The wafer spindle of a spin coater turns at up to 6000 rpm in two 6004 bearings (42 mm outside, 12 wide), and this housing holds them in line on a 12 mm drive plate. With the plate's top as zero, the lower bearing lies from -8 to 4 and floats on a 3 mm wave spring over a 1.75 mm circlip, and the upper lies from 135 to 147 under the 3 mm spigot of a cap that four M3 screws hold at radius 25.5; a 25 mm spacer turns between. The housing locates in the plate's 60 mm bore and centres a pulley case of equal bore below, whose three M5 screws start from it at radius 38 and at 0, 90 and 180°, as the belt leaves at 270°, while from 89.5 upward a fixed sleeve of 64 mm bore holds purge gas round it over a V-ring; the belt pulls 300 N at -28, an off-centre wafer 25 N at 201, and 40 are needed a year.

The lower bearing takes most of the load: 300 × 169 / 143 = 355 N from the belt. So I sink it into the plate, where its middle is only 26 mm from the belt.

The body is turned from 6061 and bored from both ends. It is 59.96 across, which fits the plate's bore and leaves 2 mm for purge gas inside the sleeve. A 36 mm bore clears the spacer by 5.5 and leaves a stiff 12 mm wall.

The upper seat is 15 deep, for bearing and spigot, and its 3 mm shoulder keeps the outer ring from dropping. The spigot meets the ring without clamping it, as 12 + 3 fills the seat and a 6004 may be 0.12 narrower; the wave spring, which pushes up through the spindle, holds the ring against the spigot. The lower seat's shoulder stands 0.3 above its bearing, so that ring stays free to float on the spring. The pilot is 17 long: 12 in the plate and 5 to centre the pulley case.

A 98 x 10 flange takes four M6 screws and the case's three.

The part in build123d (millimetres):

```python
"""Spindle housing. The flange bears on z = 0; the pilot centres drive plate and pulley case."""

import math
from build123d import *

CLEAR = {2.5: 2.9, 3: 3.4, 4: 4.5, 5: 5.5, 6: 6.6, 8: 9}
G18 = 9.73
G18_PITCH = 0.907
PITCH = {3: 0.5, 4: 0.7, 5: 0.8, 6: 1, 8: 1.25, G18: G18_PITCH, 10: 1.5, 12: 1, 14: 1}
DRILL_ANGLE = 140
PLATE_Z = 123
PLATE_T = 12
PLATE_TOP = PLATE_Z + PLATE_T
BEARING_OD = 42
BEARING_W = 12
HOUSING_D, HOUSING_TOP, HOUSING_PILOT, HOUSING_FLANGE_D, HOUSING_FLANGE_T, HOUSING_SCREW_R = 60, 285, 17, 98, 10, 41
HOUSING_BORE, CAP_SPIGOT, SPIGOT_PLAY = 36, 3, 0.04
SHOULDER_Z = HOUSING_TOP - CAP_SPIGOT
UPPER_BEARING_Z, LOWER_BEARING_Z, WAVE_H = SHOULDER_Z - BEARING_W, 127, 3
SPACER_Z = LOWER_BEARING_Z + BEARING_W
CIRCLIP_D, CIRCLIP_T, CIRCLIP_GROOVE_W = 44.5, 1.75, 1.85  # DIN 472
CIRCLIP_Z = LOWER_BEARING_Z - WAVE_H - CIRCLIP_T
CAP_SCREW_R = 25.5
CAP_THREAD_L = 10
COLLAR_SCREWS = [(38, 0), (0, 38), (-38, 0)]
DOWN = (Align.CENTER, Align.CENTER, Align.MAX)
PX = (1, 0, 0)
PY = (0, 1, 0)
PZ = (0, 0, 1)
CUT = Mode.SUBTRACT


def at(x, y, z, way=PZ, x_dir=None):
    """A place whose z axis points along way."""
    return Plane((x, y, z), x_dir=x_dir or (PY if way[0] else PX), z_dir=way).location


def ring(radius, count, start=0):
    return [polar(radius, start + 360 * k / count) for k in range(count)]


def polar(radius, angle):
    return radius * math.cos(math.radians(angle)), radius * math.sin(math.radians(angle))


def outline(points, plane=Plane.XY):
    """A closed outline; a third number rounds that corner."""
    with BuildSketch(plane) as sketch:
        Polygon(*[p[:2] for p in points], align=None)
        for x, y, radius in (p for p in points if len(p) > 2):
            fillet(sketch.vertices().sort_by_distance((x, y, 0))[0], radius)
    return sketch.sketch


def section(points):
    """A half section (r, z) to revolve about z."""
    return outline(points, Plane.XZ)


def drill(places, d, depth):
    """Holes that go in at each place, against its z axis."""
    with Locations(*places):
        Cylinder(d / 2, depth, align=DOWN, mode=CUT)


def drill_point(d):
    return d / 2 / math.tan(math.radians(DRILL_ANGLE / 2))


def core_size(d, pitch=None):
    return round(d - (pitch or PITCH[d]), 1)


def blind(places, d, depth):
    """Holes that end in the drill's point."""
    drill(places, d, depth)
    with Locations(*[place * Pos(0, 0, -depth) for place in places]):
        Cone(0, d / 2, drill_point(d), align=DOWN, mode=CUT)


def tap(places, d, depth):
    """Blind threads, drilled three pitches deeper."""
    drill(places, d, depth)
    blind(places, core_size(d), depth + 3 * PITCH[d])


def level(points, z, way=PZ):
    return [at(x, y, z, way) for x, y in points]


with BuildPart() as part:
    top, outer, seat, web = HOUSING_TOP - PLATE_TOP, (HOUSING_D - SPIGOT_PLAY) / 2, BEARING_OD / 2, HOUSING_BORE / 2
    roof, clip = SPACER_Z + 0.3 - PLATE_TOP, CIRCLIP_Z - PLATE_TOP  # the lower outer ring floats on its spring
    revolve(section([(seat + 0.5, -HOUSING_PILOT), (outer - 1, -HOUSING_PILOT), (outer, 1 - HOUSING_PILOT), (outer, 0), (HOUSING_FLANGE_D / 2, 0), (HOUSING_FLANGE_D / 2, HOUSING_FLANGE_T),
                     (outer, HOUSING_FLANGE_T, 3), (outer, top - 0.5), (outer - 0.5, top), (seat + 0.5, top), (seat, top - 0.5), (seat, UPPER_BEARING_Z - PLATE_TOP), (web, UPPER_BEARING_Z - PLATE_TOP),
                     (web, roof), (seat, roof), (seat, clip + CIRCLIP_GROOVE_W), (CIRCLIP_D / 2, clip + CIRCLIP_GROOVE_W), (CIRCLIP_D / 2, clip), (seat, clip), (seat, 0.5 - HOUSING_PILOT)]))
    drill(level(ring(HOUSING_SCREW_R, 4, 45), HOUSING_FLANGE_T), CLEAR[6], HOUSING_FLANGE_T)
    drill(level(COLLAR_SCREWS, HOUSING_FLANGE_T), CLEAR[5], HOUSING_FLANGE_T)
    tap(level(ring(CAP_SCREW_R, 4), top), 3, CAP_THREAD_L)

result = part.part
```
